The clamp lever of a thermal cycler needs a right-hand side cover that hides its cam, continues the handle's outline and gives thread to two 2.9 mm tapping screws, which also hold the handle against a 50 N pull. With the lever clamped, taking (forward, up) from its pivot and widths from the lid's middle, the screws leave the cam's outer face, at 90.5 mm, at (48, 19) and (68, 18) and stand out 10.5 mm; a crossbar reaches 94 mm, the cam's hook hangs 39 mm below the pivot, and the handle's underside is 10 mm up, its front 114 mm forward, leaning back 17 degrees, and its top an arc of 465 mm radius that peaks at (5, 31.5). The case's fin has its inner face at 102.5 mm and its front edge from (35, 30) to (60, -10), the case's flank is at 105 mm, and the rear must swing 72 degrees under a lid edge 39.1 mm from the pivot; 3,000 are needed a year.

This cover has to be wide enough to hide moving parts, yet turn between a fixed fin and the lid. An injection moulding in flame-retardant PC-ABS gives the curved outline, with 2.5 mm walls and the screw posts in one piece.

It is a shell, open towards the cam. The rear part is open behind and below as well, because the hook hangs lower than the cover.

Beside the fin the outer face lies at 101.8 mm, which leaves 0.7 mm. From 1.6 mm ahead of the fin's edge it steps out to 105 mm, flush with the case.

The rear upper corner sets the swing. It lies 38.3 mm from the pivot and passes the lid's edge with 0.75 mm to spare, so this corner needs close control in moulding.

Two 6 mm posts stand on the cam's face. Their 2.5 mm bores are 11.5 mm deep, 1 mm more than the screws need, and stop short of the outer skin.

The part in CadQuery (millimetres):

```python
"""Right cheek, on the -x side of the lid's middle.

y runs forward and z up; the lever's pivot is at y = 105, z = 179.
"""

import math
import cadquery as cq

WALL = 2.5
DRAFT = 0.7
GAP = 0.3
HALF = 105  # half the case's width
CROWN_Y, CROWN_Z, CROWN_R = 110, 210.5, 465  # one arc over fins, cover and handle
FIN_Y = 140
WING_X = 101.8
CHEEK_Y = 82
NOSE_Y = 219
GRIP_Z = 189
CAM_X = 87.5
CAM_T = 3
LEVER_SCREWS = [(153, 198), (173, 197)]


def cos(angle):
    return math.cos(math.radians(angle))


def tan(angle):
    return math.tan(math.radians(angle))


def side(x=0):
    return cq.Workplane("YZ", origin=(x, 0, 0))


def crown(y):
    return y, CROWN_Z - CROWN_R + math.sqrt(CROWN_R**2 - (y - CROWN_Y) ** 2)


def cheek_body(inset):
    """Narrow where it lies inside the fin, full width ahead of it."""
    lean = 17
    base = side(CAM_X + GAP)
    depth = HALF - inset - CAM_X - GAP
    back, front = CHEEK_Y - 20 * inset, NOSE_Y - inset / cos(lean)
    bottom, top = 166 - 20 * inset, GRIP_Z + 30

    crown_disc = (
        base.moveTo(CROWN_Y, CROWN_Z - CROWN_R)
        .circle(CROWN_R - inset)
        .extrude(depth, taper=1)
    )
    # room for the hand: round at the back, flat under the nose
    grip = (
        base.moveTo(182 + 50, GRIP_Z - 58)
        .slot2D(100 + 2 * (58 + inset), 2 * (58 + inset))
        .extrude(depth, taper=-1)
    )
    body = (
        base.polyline([
            (back, bottom),
            (front - (bottom - GRIP_Z) * tan(lean), bottom),
            (front - 30 * tan(lean), top),
            (back, top),
        ])
        .close()
        .extrude(depth, taper=1)
        .intersect(crown_disc)
        .cut(grip)
        .faces(">X")
        .edges(">Y")
        .fillet(9 - inset)
    )

    y, z = crown(FIN_Y)
    wing = side(WING_X - inset)
    step = (
        wing.polyline(
            [(y + 1.6 + 1.2 * inset + 0.61 * down, z - down) for down in (-15, 50)]
            + [(240, 160), (240, 225)]
        )
        .close()
        .extrude(5, taper=2)
    )
    return body.cut(wing.moveTo(125, 165).rect(250, 130).extrude(5).cut(step))


def make_left_cheek():
    screws = side(CAM_X + CAM_T).pushPoints(LEVER_SCREWS)
    posts = screws.circle(6 / 2).extrude(14, taper=-DRAFT)
    holes = screws.circle(2.5 / 2).extrude(11.5, taper=DRAFT)
    return cheek_body(0).cut(cheek_body(WALL).cut(posts)).cut(holes)


result = make_left_cheek().mirror("YZ")
```
